- Presses on a cam so that a hand-turned axle always snaps to one of two positions.
- Datum: the axle's centre; depths are measured straight down.
- Cam: PP, 4 mm wide, with 32° flanks cut for a follower nose of 0.8 mm radius. The nose's centre is 4.4 mm deep at rest and is pushed down by up to 2.3 mm.
- Spring: 4 mm outside, 0.4 mm wire, seated 14.4 mm deep. It must be 8.2 mm long at rest, where it gives 2.5 N; its rate is 0.6 N/mm.
- Guide: a 4.6 mm round well with a groove on each side. The grooves measure 8.0 x 1.96 mm overall at the top, 2.8 mm deep, and 7.9 x 1.8 mm at their floor, 12.8 mm deep. Between the grooves the guide is cut away 4.7 mm wide, down to 6.3 mm deep, to let the cam in.
- Dry, indoors, no grease.
- Yearly need: 200,000.

A round pin could turn and would touch the cam at a point. I make the plunger a flat blade, 7.6 mm wide and 1.6 mm thick, whose rounded top meets the cam along its full 4 mm. The grooves stop it from turning.

The cam's slope pushes it sideways with up to 3.9 N x tan 32° = 2.4 N, so it needs length in the guide. Two legs, 1.5 mm wide, run down outside the spring and make the blade 6.6 mm tall without lowering the spring's seat. Fully pressed, they still clear the groove's floor by 0.3 mm. The spring bears 2.6 mm below the nose, which gives it the 8.2 mm it needs. A tapering tongue, 2.6 mm wide at its root, centres the coils.

Acetal slides on PP without grease. The blade is injection moulded, parted on its middle plane.

The model, in build123d:

```python
"""Detent plunger. A blade that stands on the spring, with a tongue in its coils and a leg in each groove of the guide; the origin is the top of its nose."""

from build123d import *

PLUNGER_W, PLUNGER_T, PLUNGER_H, PLUNGER_BAR = 7.6, 1.6, 6.6, 2.6  # the detent's plunger: a blade with a round nose, which straddles the spring
SPRING_D = 4
SPRING_WIRE = 0.4


def both_sides(half):
    """A closed outline from its right half, which starts and may end on the centre line."""
    return [*half, *((-p[0], *p[1:]) for p in reversed(half) if p[0])]


def outline(points, plane=Plane.XY):
    """A sketch from corners (u, v) or (u, v, radius)."""
    if sum(a[0] * b[1] - a[1] * b[0] for a, b in zip(points, [*points[1:], points[0]])) < 0:
        points = points[::-1]
    with BuildSketch(mode=Mode.PRIVATE) as sketch:
        Polygon(*(p[:2] for p in points), align=None)
        for p in points:
            if len(p) > 2 and p[2]:
                fillet(sketch.vertices().sort_by_distance((*p[:2], 0))[0], p[2])
    return plane * sketch.face()


def slab(profile, x):
    """A side outline (y, z) drawn from x[0] to x[1]."""
    return Solid.extrude(outline(profile, Plane.YZ.offset(x[0])), (x[1] - x[0], 0, 0))


w, r, leg, tongue = PLUNGER_W / 2, PLUNGER_T / 2, SPRING_D / 2 + 0.3, SPRING_D / 2 - SPRING_WIRE - 0.3
with BuildPart() as plunger:
    add(Solid.extrude(outline(both_sides([(w, 1), (w, 0.4 - PLUNGER_H), (w - 0.4, -PLUNGER_H), (leg, -PLUNGER_H), (leg, -PLUNGER_BAR), (tongue, -PLUNGER_BAR),
                                          (tongue - 0.3, -PLUNGER_BAR - 2.4)]), Plane.XZ.offset(-r)), (0, -PLUNGER_T, 0)))
    add(slab(both_sides([(r, -PLUNGER_H - 1), (r, 0, r - 0.01)]), (-w - 1, w + 1)), mode=Mode.INTERSECT)

result = plunger.part
```
